- Function: carry the force of a spring stack through one cheek of a folding arm's hinge to the moving tongue, and keep friction torque off the hinge pin.
- Datum: the tongue's bronze rubbing face, z = 0, on the pin's axis.
- Pin: 4.99 mm, through the middle.
- Cheek: 7.0 mm bore, outer face at z = 6.
- A flat step on the cheek stands 4.6 mm from the axis, from z = 6 to 8.
- Springs and shim: 10 mm outside, pressing toward the tongue with 1,530 N.
- Friction at this face: about 0.7 N m, in either direction, when folded by hand.
- Outdoors, dry weather.
- Quantity: 480 a year.

All the spring force must reach the tongue, so the sleeve must never bottom on the cheek. Its shank is 6.3 mm long against the cheek's 6.0, which keeps the flange 0.3 mm clear.

It is turned from 303 stainless, which resists rust and runs against bronze. Shank and bore are cut in one chucking: 6.97 mm outside slides in the cheek, and 5.02 mm inside clears the pin. The end face inside its chamfer is 14 mm2, so 1,530 N gives 108 MPa. That is high for a bearing, but acceptable for a joint that is only folded by hand.

The 11.4 mm flange supports the 10 mm spring stack, all but a 0.45 mm sliver at its flat. The flat is milled 4.55 mm from the axis, 0.05 mm from the cheek's step. It overlaps the step by 1.7 mm. The flat's corner takes 0.7 N m at a 3.4 mm lever, about 200 N, into the cheek and not into the pin.

The part in CadQuery (millimetres):

```python
"""Pivot sleeve. Slides in one cheek of the fork, and passes the disc springs' force to the tongue. Its flat takes the friction into the fork, past the pin."""

import cadquery as cq

PIVOT_D = 5
TONGUE_HALF = 7
BUSH_D = 7
BUSH_FLANGE = 1
SLEEVE_FLANGE = 2.2
CHEEK_HALF, CHEEK_STEP, FLANGE_D = 14, 4.6, 11.4  # the cheeks are sunk under a step, which keys the flat on the sleeve's flange
RUB_HALF = TONGUE_HALF + BUSH_FLANGE  # the tongue over its bushes
CHEEK_L = CHEEK_HALF - RUB_HALF
SLEEVE_L = CHEEK_L + 0.3

r, bore, rim, top = (BUSH_D - 0.03) / 2, (PIVOT_D + 0.02) / 2, FLANGE_D / 2, SLEEVE_L + SLEEVE_FLANGE

sleeve = (
    cq.Workplane("XZ")
    .polyline([(bore, 0), (r - 0.2, 0), (r, 0.2), (r, SLEEVE_L), (rim, SLEEVE_L), (rim, top), (bore, top)])
    .close()
    .revolve(360, (0, 0), (0, 1))
)
flat = (
    cq.Workplane("XY", origin=(CHEEK_STEP - 0.05, 0, SLEEVE_L))
    .box(rim, FLANGE_D, SLEEVE_FLANGE, centered=(False, True, False))
)

result = sleeve.cut(flat)
```
